We need the removable deck half of a flooded model submarine's float, 385 mm long, 20 a year. Measure from the float's axis at the forward edge. The lower half is 145 mm outside, and its guiding lips reach a radius of 70.6. Forward, the bow offers a slot under its deck, radius 68.7 to 70.9, 44.5 degrees wide, 7 deep, open-ended. Two 12 mm posts stand in the forward seam at 48 either side. The stern is bonded on aft, located by two 3 mm pins at radius 67.5, 28 degrees either side of the top.

On deck it carries two 5 mm pipes, 145 aft and 30 either side, each taking 20 N at height 145.5. A tower centred 282 aft takes 50 N sideways at height 157.5, through two 2.2 mm screws 60 apart on the centreline. A lamp must show at 265 aft, 10 to starboard. A 100 mm tube with 120 mm end flanges lies on the axis. Trapped air must escape.

At 20 a year a half-pipe with this much inside it suits printing, in ASA for wet use, then paint. The skin is 1.6 mm, which keeps weight off the top and leaves 0.3 mm over the lower half's lips.

It prints standing on its aft flange, 4 mm thick, which also gives the stern a bonding face. Everything inside therefore has a back sloping at about 45 degrees and needs no support.

A pipe pushed with 20 N would tear a bare 1.6 mm skin, so each pipe gets a socket 16 mm deep, tied into a cross beam. A 3 mm plank under the tower backs its screws. The beam stops at radius 62 and the sockets at 54.6, clear of the 100 mm tube.

A tongue reaches 10 mm forward, through the bow's slot. Half-round notches of 12.6 mm let the shell slide up to the posts. Six 4 mm holes and a slot under the tower release air; a 9 mm port passes the lamp's light.

The part in CadQuery (millimetres):

```python
"""Upper shell. x runs aft, with the forward edge at x = 180; +y is starboard, and z counts up from the float's axis."""

import math
import cadquery as cq

RADIUS = 72.5
WALL = 1.6
INSIDE = RADIUS - WALL
SEAM_FORE, SEAM_AFT, SEAM_LINE = 180, 565, 0.5
DECK_VENT_D, DECK_VENTS = 4, [(329, 0), (341, 0), *[(412, y) for y in (-18, -9, 9, 18)]]
LAP = 12
PLAY = 0.3
LIP_OUT = INSIDE - PLAY
LIP_IN = LIP_OUT - WALL
FLANGE_R, FLANGE_T, FLANGE_PIN_R, FLANGE_PIN_ANGLE = 64, 4, 67.5, 28  # bonding flanges
DECK_ARC = 160
TONGUE_ARC = 44
BEAM_R, BEAM_ARC, PLANK_R, PLANK_ARC, PLANK_L = 62, 80, INSIDE - 3, 20, 90  # deck beam under the pipes, plank under the tower
TOWER_X = 462
TOWER_SCREW_X, TOWER_VENT_D = 30, 12
PIPE_X = 325
PIPE_Y = 30
PIPE_D = 5
PIPE_WALL = 1
PIPE_FOOT = RADIUS - 22.5
TUBE_X = 215
TUBE_L = 360
SPIGOT_L = 18
SHEET = 3
MOTOR_BAY = 64
END_BAY = 46
CAP_FACE_X = TUBE_X + TUBE_L - SPIGOT_L
PUMP_RIB_X = CAP_FACE_X - END_BAY - SHEET
BAG_RIB_X = PUMP_RIB_X - MOTOR_BAY - SHEET
LAMP_AT = (10, 39)
LAMP_D = 5
LAMP_FLANGE = 1
LAMP_PORT_D = 9
LAMP_X = BAG_RIB_X - LAMP_FLANGE
POST_Y = 48
POST_D = 12
BRACKET_Z = 32
BRACKET_T = 3
POST_WASHER_T = 2
POST_GRIP = BRACKET_T + POST_WASHER_T
POST_Z = BRACKET_Z + POST_GRIP


def polar(r, angle):
    return r * math.cos(math.radians(angle)), r * math.sin(math.radians(angle))


def round_bar(d, start, end, at=(0, 0)):
    """A cylinder along Z."""
    return cq.Workplane("XY", origin=(*at, start)).circle(d / 2).extrude(end - start)


def hoop(points, middle, arc):
    """A section (station, radius) swept round the float's axis; 90 is the deck, 270 the keel."""
    return (
        cq.Workplane("XY")
        .polyline(points)
        .close()
        .revolve(arc, (0, 0, 0), (1, 0, 0))
        .rotate((0, 0, 0), (1, 0, 0), middle - arc / 2)
    )


def rectangle(a0, a1, b0, b1):
    return [(a0, b0), (a1, b0), (a1, b1), (a0, b1)]


def drum(radius, start, end):
    """A cylinder along the float's axis."""
    return cq.Workplane("YZ", origin=(start, 0, 0)).circle(radius).extrude(end - start)


def bonding_flange(start, middle, arc):
    pins = (
        cq.Workplane("YZ", origin=(start, 0, 0))
        .pushPoints([polar(FLANGE_PIN_R, middle + side * FLANGE_PIN_ANGLE) for side in (-1, 1)])
        .circle((3 + PLAY) / 2)
        .extrude(FLANGE_T)
    )
    return hoop(rectangle(start, start + FLANGE_T, FLANGE_R, INSIDE + WALL / 2), middle, arc).cut(pins)


shell = hoop([(SEAM_FORE, INSIDE), (SEAM_AFT, INSIDE), (SEAM_AFT, RADIUS), (SEAM_FORE + SEAM_LINE, RADIUS), (SEAM_FORE, RADIUS - SEAM_LINE)], 90, 180)
for side in (-1, 1):
    seam = [(side * (RADIUS - SEAM_LINE), 0), (side * (RADIUS + SEAM_LINE), 0), (side * (RADIUS + SEAM_LINE), 2 * SEAM_LINE)]
    shell = shell.cut(cq.Workplane("YZ", origin=(SEAM_FORE, 0, 0)).polyline(seam).close().extrude(SEAM_AFT - SEAM_FORE))

# Tongue under the bow's deck
tip = SEAM_FORE - LAP + 2
shell = shell.union(
    hoop([(tip, LIP_IN), (SEAM_FORE + 5, LIP_IN), (SEAM_FORE + 8, INSIDE), (SEAM_FORE, INSIDE), (SEAM_FORE, LIP_OUT), (tip + 1.5, LIP_OUT), (tip, LIP_OUT - 0.6)], 90, TONGUE_ARC)
)
shell = shell.union(bonding_flange(SEAM_AFT - FLANGE_T, 90, DECK_ARC))
for side in (-1, 1):
    shell = shell.cut(round_bar(POST_D + 2 * PLAY, POST_Z, RADIUS, (SEAM_FORE, side * POST_Y)))

# Deck beam, with a limber hole for the air, and the plank under the tower
shell = shell.union(
    hoop([(PIPE_X - 5, BEAM_R), (PIPE_X + 5, BEAM_R), (PIPE_X + 15, INSIDE + WALL / 2), (PIPE_X - 5, INSIDE + WALL / 2)], 90, BEAM_ARC)
)
shell = shell.cut(hoop(rectangle(PIPE_X - 6, PIPE_X + 16, BEAM_R + 4, INSIDE), 90, 5))
fore, aft = TOWER_X - PLANK_L / 2, TOWER_X + PLANK_L / 2
shell = shell.union(
    hoop([(fore, PLANK_R), (aft, PLANK_R), (aft + 4, INSIDE + WALL / 2), (fore, INSIDE + WALL / 2)], 90, PLANK_ARC)
)

# Sockets for the vent pipes
low, high = PIPE_FOOT - 1.5, INSIDE
for side in (-1, 1):
    socket = (
        cq.Workplane("XZ", origin=(0, side * PIPE_Y, 0))
        .polyline([(PIPE_X - 5, low), (PIPE_X + 5, low), (PIPE_X + 28, high), (PIPE_X - 5, high)])
        .close()
        .extrude(5, both=True)
        .intersect(drum(INSIDE + WALL / 2, SEAM_FORE, SEAM_AFT))
    )
    shell = (
        shell.union(socket)
        .cut(round_bar(PIPE_D + PLAY, PIPE_FOOT, RADIUS, (PIPE_X, side * PIPE_Y)))
        .cut(round_bar(PIPE_D - 2 * PIPE_WALL, low, PIPE_FOOT, (PIPE_X, side * PIPE_Y)))
    )

deck_holes = (
    cq.Workplane("XY", origin=(0, 0, RADIUS + 1))
    .pushPoints(DECK_VENTS)
    .circle(DECK_VENT_D / 2)
    .pushPoints([(TOWER_X + side * TOWER_SCREW_X, 0) for side in (-1, 1)])
    .circle(1.3)
    .pushPoints([(TOWER_X, 0)])
    .slot2D(2.5 * TOWER_VENT_D, TOWER_VENT_D)
    .pushPoints([(LAMP_X + LAMP_D, LAMP_AT[0])])
    .circle(LAMP_PORT_D / 2)
    .extrude(-8)
)
shell = shell.cut(deck_holes)

result = shell
```
